This piece hangs a tilting camera pod and its servo on soft dampers inside a drone. The tilt axis is x, with its middle as origin and z up. The pod is 54 mm across and bears on two screws with shoulders of 3 mm diameter and 2 mm length, starting at x = ±26.9. As it tilts by 90°, its front edge rises through a circle of 28.2 mm radius. Four dampers at x = ±24, y = ±47 have 5 mm necks and grip a 1.2 mm edge whose underside is at z = 14.5. The servo's ears lie against the plane x = 0 from the negative side, with holes at y = -56.5 and -28.5, z = 22; its case lies between them from y = -54 to -31 and begins at z = 16. It gives 0.16 N m at most. A return spring pulls with 3 N from x = 18.5, y = -27.5. The whole unit should weigh about 40 g, and 3,000 are made yearly.

Pod axis, servo and dampers have to keep their places relative to each other on one light piece. The dampers already ask for a 1.2 mm edge, so I cut the yoke from 1.2 mm sheet of 5052-H32, which bends at a 1.2 mm radius, and need no moulding tool.

- **Plate.** A frame lies at damper height round a window 62 mm wide. The window's front edge is at y = 27, and the pod's edge passes there at √(28.2² − 14.5²) = 24 mm.
- **Pod legs.** Two 9 mm legs bend down from the window's sides. Their inner faces are at x = ±27.5, which leaves 0.5 mm to the pod and 0.2 mm to each screw head.
- **Eyes.** Both are reamed to 3.03 mm in one pass after bending, so errors of the bends don't tilt the axis.
- **Servo tabs.** Two tabs bend up at x = 0, with 1.7 mm holes for sheet-metal screws.
- **Spring.** The plate runs forward to y = -25 on one side to hold a 1.5 mm hook hole.

The part in FreeCAD (millimetres):

```python
"""Camera yoke. Carries pod and servo on four dampers. The tilt axis lies at z = 35 here, so all heights are 35 more than in the brief."""

import math
import FreeCAD as App
import Part
from FreeCAD import Vector

DOME_Z = 35
SHEET, BEND_R, YOKE_Z = 1.2, 1.2, 49.5
YOKE_HALF, YOKE_WINDOW, YOKE_BAR, YOKE_ARM_X, YOKE_ARM_W = 38, (31, -33, 27), 7, 27.5, 9
DAMPERS = [(sx * 24, sy * 47) for sx in (1, -1) for sy in (1, -1)]
BALL_NECK = 5
BALL_EAR_D = 10
SERVO_AXIS = (-48, 57)
SERVO_EARS = (-56.5, -28.5)
SERVO_TABS = [(-60, -54.2), (-30.8, -25)]
TAB_TOP = 60
TAB_HOLE = 1.7
PIN_D = 3
PIN_HOLE = PIN_D + 0.03
PULL_X, PULL_PIN_L, HOOK_Y, HOOK_HOLE = 16, 5, SERVO_TABS[1][1] - 2.5, 1.5


def rod(root, length, d):
    """A round end or the cutter of a hole, d across, along x."""
    return Part.makeCylinder(d / 2, length, Vector(*root), Vector(1, 0, 0))


def sheet(corners):
    """A flat piece of the plate's thickness, at the plate's height."""
    points = [Vector(u, v, YOKE_Z) for u, v in corners]
    return Part.Face(Part.makePolygon(points + points[:1])).extrude(Vector(0, 0, SHEET))


def uprights(piece):
    """The vertical edges of a flat piece."""
    return [e for e in piece.Edges if abs(e.CenterOfMass.z - YOKE_Z - SHEET / 2) < 0.01]


def yoke_plate():
    """The yoke's flat part, without its legs."""
    w, (wx, back, front), (x, y), ear = YOKE_HALF, YOKE_WINDOW, DAMPERS[0], BALL_EAR_D / 2 + 0.5
    edge, tail, shelf = BEND_R + 2 * SHEET, SERVO_TABS[0][0], SERVO_TABS[1][1]
    fore = [(w, front + YOKE_BAR), (x + ear, y - ear), (x + ear, y + ear), (x - ear, y + ear), (x - ear, front + YOKE_BAR)]
    aft = [(x - ear, -y - ear), (x + ear, -y - ear), (x + ear, 1 - y), (w, back - YOKE_BAR / 2)]
    plate = sheet([*fore, *((-u, v) for u, v in fore[::-1] + aft[::-1]), (ear - x, back - YOKE_BAR), (edge, back - YOKE_BAR), (edge, tail), (x - 2 * ear, tail), *aft])
    plate = plate.makeFillet(3, [e for e in uprights(plate) if e.CenterOfMass.y > tail + 0.01 or e.CenterOfMass.x > edge + 1])
    window = sheet([(wx, front), (-wx, front), (-wx, back), (edge, back), (edge, shelf), (wx, shelf)])
    window = window.makeFillet(1.5, [e for e in uprights(window) if abs(abs(e.CenterOfMass.x) - wx) < 0.01])
    holes = [Part.makeCylinder(BALL_NECK / 2, SHEET, Vector(u, v, YOKE_Z)) for u, v in DAMPERS]
    holes.append(Part.makeCylinder(HOOK_HOLE / 2, SHEET, Vector(PULL_X + PULL_PIN_L / 2, HOOK_Y, YOKE_Z)))
    return plate.cut([window] + holes)


def flange(x, way, up, y, edge, end):
    """A leg whose face nearer the plate's edge is at x, bent up (1) or down (-1); the plate lies toward way from it and begins at edge."""
    inner = YOKE_Z + SHEET if up > 0 else YOKE_Z
    cx, cz = x + way * BEND_R, inner + up * BEND_R

    def line(*points):
        return Part.makePolygon([Vector(u, y[0], v) for u, v in points]).Edges

    def bend(start, r, stop):
        reach = r * math.sqrt(0.5)
        middle = (cx - way * reach, cz - up * reach)
        return Part.Arc(*(Vector(u, y[0], v) for u, v in (start, middle, stop))).toShape()

    section = Part.Wire([
        *line((cx, inner), (edge, inner), (edge, inner - up * SHEET), (cx, inner - up * SHEET)),
        bend((cx, inner - up * SHEET), BEND_R + SHEET, (x - way * SHEET, cz)),
        *line((x - way * SHEET, cz), (x - way * SHEET, end), (x, end), (x, cz)),
        bend((x, cz), BEND_R, (cx, inner)),
    ])
    return Part.Face(section).extrude(Vector(0, y[1] - y[0], 0))


legs = []
for s in (1, -1):
    legs.append(flange(s * (YOKE_ARM_X + SHEET), s, -1, (-YOKE_ARM_W / 2, YOKE_ARM_W / 2), s * YOKE_WINDOW[0], DOME_Z))
    legs.append(rod((s * (YOKE_ARM_X + SHEET / 2) - SHEET / 2, 0, DOME_Z), SHEET, YOKE_ARM_W))
legs += [flange(SHEET, 1, 1, tab, BEND_R + 2 * SHEET, TAB_TOP) for tab in SERVO_TABS]
yoke = yoke_plate().fuse(legs).removeSplitter()
# The trunnions' eyes are reamed in line; the tabs take sheet-metal screws
yoke = yoke.cut([rod((-40, 0, DOME_Z), 80, PIN_HOLE), *(rod((0, y, SERVO_AXIS[1]), SHEET, TAB_HOLE) for y in SERVO_EARS)])

result = yoke
Part.show(result)
```
